A link in a robot arm turns on a fixed vertical pin, 15 mm across, in a needle bearing. Your part closes the joint from below. It must clamp the bearing's inner ring (15 x 20 x 14 mm) up the pin and keep the link from dropping.

Take the inner ring's lower face as datum. The pin ends 0.5 mm above it, with an M8 thread 15.5 mm deep. The link's underside lies 0.5 mm below the datum. In a 1 mm recess there it holds a loose polymer thrust washer, 20.2 x 26 x 1 mm, which needs centring and 0.2 mm of end play. The clamping force is about 20 kN. The link's working load passes through the bearing, so only its weight rests on you. The screw's head should not stand proud. 300 a year.

Two faces at different heights do the two jobs. A nose 20 mm across reaches up to the inner ring and clamps it. A shoulder 26 mm across lies 0.7 mm lower and carries the thrust washer. The washer's underside is 0.5 mm below the ring, which leaves the 0.2 mm of play. The nose reaches 0.5 mm into the washer and centres it.

An M8 countersunk screw holds the part. Its cone is 4.5 mm deep, and the 5.5 mm height leaves 1 mm of straight 9 mm bore above it, with the head flush below.

The nose presses on the ring with about 20 kN / 105 mm² = 190 MPa, and the cone tries to spread the part, so it is 42CrMo4. It is turned, parted off, faced to length and nickel-plated.

The model, in build123d:

```python
"""Pin washer, nose up. z = 0 is its lower face; the bearing ring's lower face, the brief's datum, is at z = 5.5."""

import math
from typing import NamedTuple
from build123d import *

EDGE = 0.5  # lead-in chamfer; all other edges are broken by hand and drawn sharp
CLEAR = {3: 3.4, 4: 4.5, 5: 5.5, 6: 6.6, 8: 9}


class Turned(NamedTuple):
    """Corners (diameter, z[, fillet]) of the outside and of the bore, from the lower end up; threads: (male, d, pitch, from, to)."""
    outside: list
    inside: list = []
    threads: list = []

    @property
    def length(self):
        return self.outside[-1][1]


def steps(*rows, start=0):
    """Corners of a stepped shaft or bore from (diameter, up to z)."""
    return [corner for (d, z), low in zip(rows, [start] + [z for _, z in rows]) for corner in ((d, low), (d, z))]


LINK_H = 15
PIN_NOSE = 20
NEEDLE_INNER_W = 14
THRUST_D = 26
THRUST_PLAY = 0.2
NOSE_H = (LINK_H - NEEDLE_INNER_W) / 2 + THRUST_PLAY
PIN_WASHER = Turned(steps((THRUST_D, 5.5 - NOSE_H), (PIN_NOSE, 5.5)), [(17.92, 0), (CLEAR[8], 4.46), (CLEAR[8], 5.5)])


def eased(corners, material_left, chamfer=EDGE):
    """A turned contour as points (r, z) or (r, z, point on the arc before it), with its outside corners chamfered and its fillets drawn."""
    points = [Vector(c[0] / 2, c[1]) for c in corners]
    before = Vector(points[0].X + (-9 if material_left else 9), points[0].Y)
    after = Vector(points[-1].X + (-9 if material_left else 9), points[-1].Y)
    out = []
    for corner, a, p, b in zip(corners, [before] + points, points, points[1:] + [after]):
        come, go = (p - a).normalized(), (b - p).normalized()
        turn = math.atan2(come.cross(go).Z, come.dot(go))
        if len(corner) > 2:
            back = corner[2] * math.tan(abs(turn) / 2)
            middle = p + (go - come).normalized() * corner[2] * (1 / math.cos(turn / 2) - 1)
            out += [tuple(p - come * back)[:2], (*tuple(p + go * back)[:2], tuple(middle)[:2])]
        elif turn * (1 if material_left else -1) > 1.5:
            back = min(chamfer, round(min((p - a).length, (b - p).length) * 0.3, 1))
            out += [tuple(p - come * back)[:2], tuple(p + go * back)[:2]] if back else [tuple(p)[:2]]
        else:
            out.append(tuple(p)[:2])
    return out


def contours(piece, chamfer=EDGE):
    """Outside and bore of a turned piece; a thin wall takes smaller chamfers."""
    if piece.inside:
        chamfer = min(chamfer, round(min(piece.outside[k][0] - piece.inside[k][0] for k in (0, -1)) / 8, 1))
    return eased(piece.outside, True, chamfer), eased(piece.inside, False, chamfer) if piece.inside else [(0, piece.outside[0][1]), (0, piece.length)]


def section(piece, chamfer=EDGE):
    outside, inside = contours(piece, chamfer)
    with BuildSketch(Plane.XZ) as sketch:
        with BuildLine():
            for points in (outside, inside):
                for a, b in zip(points, points[1:]):
                    ThreePointArc(a[:2], b[2], b[:2]) if len(b) > 2 else Line(a[:2], b)
            for end in (0, -1):
                Line(outside[end], inside[end])
        make_face()
    return sketch.sketch


piece = PIN_WASHER
chamfer = EDGE

with BuildPart() as part:
    revolve(section(piece, chamfer), Axis.Z)

result = part.part
```
